Each end of a slide's travel has an inductive limit switch whose trip point must be adjustable by 3 mm either way along the travel. Design what carries the switch on the base.

Datum: the switch's nose, on its centre line; x runs along its body. The switch is 25 long, 12 wide and 9 high, with holes for M3 screws from above at x 13 and 21. The base offers two M3 threads at x 8 and 17, y 10, for screws with 7 mm washers. A steel tab passes 14 mm above the base, and the switch senses it up to 4 mm from its top. A moving housing passes at y −7, and a raised seat stands at y 23.

The layouts at the two ends mirror each other, and we want one part number. 800 a year.

The heights settle the thickness. Tab at 14 mm less a 9 mm switch leaves 5 mm; a 3 mm plate uses most of it and puts the tab 2 mm above the switch, half its sensing range.

A flat plate, laser-cut from S355 and tapped, is enough, and 3 mm gives the M3 threads six pitches. With no bend and no countersink it can be turned over, so one part serves both ends.

Both base screws share one slot, 18.4 x 3.4 mm: 9 mm of pitch, 3 mm of travel each way and the width of a hole. The plate stays square to the travel while it slides, because two screws guide it. The slot lies at y 10, so the washers clear the switch's side by 0.5 mm and the screws stay in reach with the switch fitted. The outline is 25 x 21 mm, from y −6 to 15, between the moving housing and the seat.

The model, in OpenSCAD:

```openscad
// Switch plate. The origin lies under the switch's nose. Turned over, the same plate serves the motor end.

$fn = 96;

clear_3 = 3.4;
switch_l = 25;
switch_w = 12;
switch_holes = [13, 21];
slide_w = 21;
slide_t = 3;
slide_r = 1.5;
slide_screw_y = 10;
slide_screw_pitch = 9;
slide_adjust = 3;

slide_slot = [slide_screw_pitch + 2 * slide_adjust + clear_3, clear_3];  // length and width

module slot(length, width) {
    hull()
        for (side = [-1, 1])
            translate([side * (length - width) / 2, 0])
                circle(d = width);
}

module slide_outline() {
    translate([0, -switch_w / 2])
        offset(r = slide_r)
            offset(delta = -slide_r)
                square([switch_l, slide_w]);
}

linear_extrude(height = slide_t)
    difference() {
        slide_outline();
        for (x = switch_holes)
            translate([x, 0])
                circle(d = 3);
        translate([switch_l / 2, slide_screw_y])
            slot(slide_slot[0], slide_slot[1]);
    }
```
